- Closes the front part of a hatch in a robot's floor, and carries four small electronic units on its upper face.
- Datum: centre of the four M5 nuts in the chassis floor, at x = ±146, y = ±40. y points to the rear.
- Hatch: x ±135, front edge at y = −50. Behind, another plate begins at y = +63.
- Two motor drivers: M3 holes at x = ±42 and ±108, y = 0.
- Inertial sensor: M3 holes at x = ±16, y = −30.
- Sensor distributor: M3 holes at x = 0, y = −4 and +32.
- The units weigh 350 g together; their feet are 3 mm thick.
- The chassis floor's underside is 52 mm above wet floors. Keep at least 40 mm free, screw heads included.
- Technicians take it down from below with the units on it.
- 40 a year.

A flat plate does this job, laser-cut from 5052 sheet without a bend. It measures 316 × 124, so it laps the hatch by 23 at the sides and 12 at the front, and stops 1 short of the plate behind. The M5 clearance holes lie in those side laps.

The sheet is 4 thick so that the M3 threads can be tapped straight into it: eight turns, with no loose nuts to hold from below. The units weigh little and don't decide the thickness. With low button heads under it, the lowest point is 52 − 4 − 2.75 = 45 above the floor.

Corners are rounded to 12. The cut edges are deburred on both faces, as hands hold the tray when it is let down.

The part in CadQuery (millimetres):

```python
"""Electronics tray. It closes the front part of the hatch. The units' leads are 150 longer, so that it can be let down.
The origin lies on the tray's underside, 110 behind the brief's datum: y = -110 here is y = 0 there."""

import cadquery as cq

BELLY_W = 316
TRAY_T = 4
TRAY_Y = (-172, -48)


def grid(us, vs):
    return [(u, v) for u in us for v in vs]


def both(v):
    return (-v, v)


def moved(points, u, v):
    return [(a + u, b + v) for a, b in points]


TRAY_HOLES = grid(both(146), (-150, -70))
WHEEL_DRIVERS = grid(both(75), [-110])
IMU_AT = (0, -140)
WHEEL_DRIVER_HOLES = grid(both(33), [0])
IMU_HOLES = grid(both(16), [0])
SENSOR_BOX_AT = (0, -96)
SENSOR_BOX_HOLES = grid([0], both(18))
CLEAR = {3: 3.4, 4: 4.5, 5: 5.5, 6: 6.6, 8: 9}

TRAY_UNIT_HOLES = [p for at in WHEEL_DRIVERS for p in moved(WHEEL_DRIVER_HOLES, *at)] + moved(IMU_HOLES, *IMU_AT) + moved(SENSOR_BOX_HOLES, *SENSOR_BOX_AT)

tray = (
    cq.Workplane("XY")
    .center(0, sum(TRAY_Y) / 2)
    .rect(BELLY_W, TRAY_Y[1] - TRAY_Y[0])
    .extrude(TRAY_T)
    .edges("|Z")
    .fillet(12)
)
tray = tray.faces(">Z").workplane(origin=(0, 0, TRAY_T)).pushPoints(TRAY_HOLES).hole(CLEAR[5])
tray = tray.faces(">Z").workplane(origin=(0, 0, TRAY_T)).pushPoints(TRAY_UNIT_HOLES).hole(3)

result = tray
```
